A boat's flight computer is one circuit board that needs a housing on an equipment tray.

Requirements:
1. The board is 70 x 100 x 1.6 mm, with four 3.2 mm holes at 60 x 90 mm. Solder joints stand out below it.
2. A plug rises 18 mm from the board's top. Its wires need about 30 mm more to bend.
3. A flat 3 mm cover, a separate part, closes the top. A cable gland in its middle reaches 15 mm inside.
4. The tray is flat 12 mm plywood and takes screws from above only.
5. The housing has 140 x 210 mm of tray.
6. The bay is dry but humid, and the boat slams in waves.
7. Board and cover come off with a screwdriver or key.

One is needed a year.

One housing a year does not pay for a mould. Printed PA12 makes walls, posts and feet in one piece, and it holds thread-forming screws, so no inserts are needed.

The height comes from the stack: the board's top at 10.6 mm, then 49 mm for plug and wires, then the gland's 15 mm. That makes 75 mm. Inside it is 104 x 134 mm, which leaves 17 mm round the board and clears the corner posts.

Four pillars hold the board 5 mm above the 4 mm floor, clear of the solder joints. Their 2.3 mm holes stop 2 mm short of the underside. Four 9 mm corner posts take the cover's screws and stiffen the 3 mm walls.

The base runs 16 mm past each end as a flange, with four 4.5 mm holes that a driver reaches from above. It covers 110 x 172 mm of tray.

The part in CadQuery (millimetres):

```python
"""Computer box."""

import cadquery as cq

FLANGE_T = 4
FLANGE_W = 16
COMPUTER = (110, 140, 75)
COMPUTER_WALL = 3
BOARD_HOLES = (60, 90)
BOARD_Z = 9
SIDES = (1, -1)


def corners(across, along):
    return [(s * across / 2, t * along / 2) for s in SIDES for t in SIDES]


def flange_holes(size):
    return corners(size[0] - 20, size[1] + FLANGE_W)


def computer_posts():
    return corners(COMPUTER[0] - 10, COMPUTER[1] - 10)


wide, long, high = COMPUTER
flange = (
    cq.Workplane("XY")
    .rect(wide, long + 2 * FLANGE_W)
    .extrude(FLANGE_T)
    .edges("|Z")
    .fillet(5)
    .faces(">Z")
    .workplane(origin=(0, 0, FLANGE_T))
    .pushPoints(flange_holes(COMPUTER))
    .hole(4.5)
)
walls = (
    cq.Workplane("XY")
    .rect(wide, long)
    .extrude(high)
    .edges("|Z")
    .fillet(5)
    .cut(
        cq.Workplane("XY")
        .rect(wide - 2 * COMPUTER_WALL, long - 2 * COMPUTER_WALL)
        .extrude(high)
    )
)
posts = cq.Workplane("XY").pushPoints(computer_posts()).circle(4.5).extrude(high)
standoffs = cq.Workplane("XY").pushPoints(corners(*BOARD_HOLES)).circle(3.5).extrude(BOARD_Z)

box = (
    flange.union(walls.union(posts))
    .union(standoffs)
    .copyWorkplane(cq.Workplane("XY", origin=(0, 0, high)))
    .pushPoints(computer_posts())
    .hole(2.3, 10)
    .copyWorkplane(cq.Workplane("XY", origin=(0, 0, BOARD_Z)))
    .pushPoints(corners(*BOARD_HOLES))
    .hole(2.3, 7)
)

result = box
```
